Crossbars tie the two sides of a boat's sunshade roof together, and the roof hangs on them. Each runs square between two parallel aluminium rim tubes of 42 mm diameter, whose axes lie 643 mm to either side of the bar's middle. Two of a roof's three bars are each held in two rubber-lined clamps made for a 42 mm round bar, set by the owner anywhere from 337 to 594 mm from the middle. With the wind lifting the roof's aft edge, each clamp on the worse loaded bar holds it down with about 900 N. The bar is out in salt spray. Three go into each roof, 1500 a year.

The clamps slide, so the bar must be straight, round and smooth between the rim tubes, with no holes or stops to mark positions. The clamps also fix its outside at 42 mm.

Bending is worst with the clamps closest together. Then 900 N acts 306 mm from each rim tube and makes 275 Nm. In a 3 mm wall that is 82 MPa. Even welded 6061, which yields at about 105 MPa, would take about a quarter more load, and the welds sit at the bar's ends, where the bending is small.

It is 6061-T6 tube, sawn to 1274 mm and coped at both ends with a 42 mm cutter. The bar stops 6 mm short of each rim tube's axis, which leaves blunt tips about 0.9 mm thick where a full cope would end in a feather edge.

Two 6 mm holes on the underside, 40 mm from the rim tubes' axes, drain it and flush the anodising bath. Clamps at their widest setting cover them.

The model, in CadQuery:

```python
"""Crossbar."""

import cadquery as cq

TUBE_D = 42
TUBE_WALL = 3
TUBE_R = TUBE_D / 2
COPE_TIP = 6  # the blunt tips of a cope end this far from the other tube's axis
VENT_D = 6  # every tube is open at both ends, so that the anodising baths are flushed out and spray drains
COPE_VENT = 40
ROOF_W = 1286
CROSSBAR_COPES = [(end * ROOF_W / 2, 0) for end in (-1, 1)]

strut_length = 2 * (ROOF_W / 2 - COPE_TIP)
strut_vents = [(end * (ROOF_W / 2 - COPE_VENT), 0) for end in (-1, 1)]

copes = (
    cq.Workplane("XZ")
    .pushPoints(CROSSBAR_COPES)
    .circle(TUBE_R)
    .extrude(TUBE_D, both=True)
)
vents = (
    cq.Workplane("XY")
    .pushPoints(strut_vents)
    .circle(VENT_D / 2)
    .extrude(-TUBE_D)
)

tube = (
    cq.Workplane("YZ")
    .circle(TUBE_R)
    .circle(TUBE_R - TUBE_WALL)
    .extrude(strut_length / 2, both=True)
    .cut(copes)
    .cut(vents)
)

result = tube
```
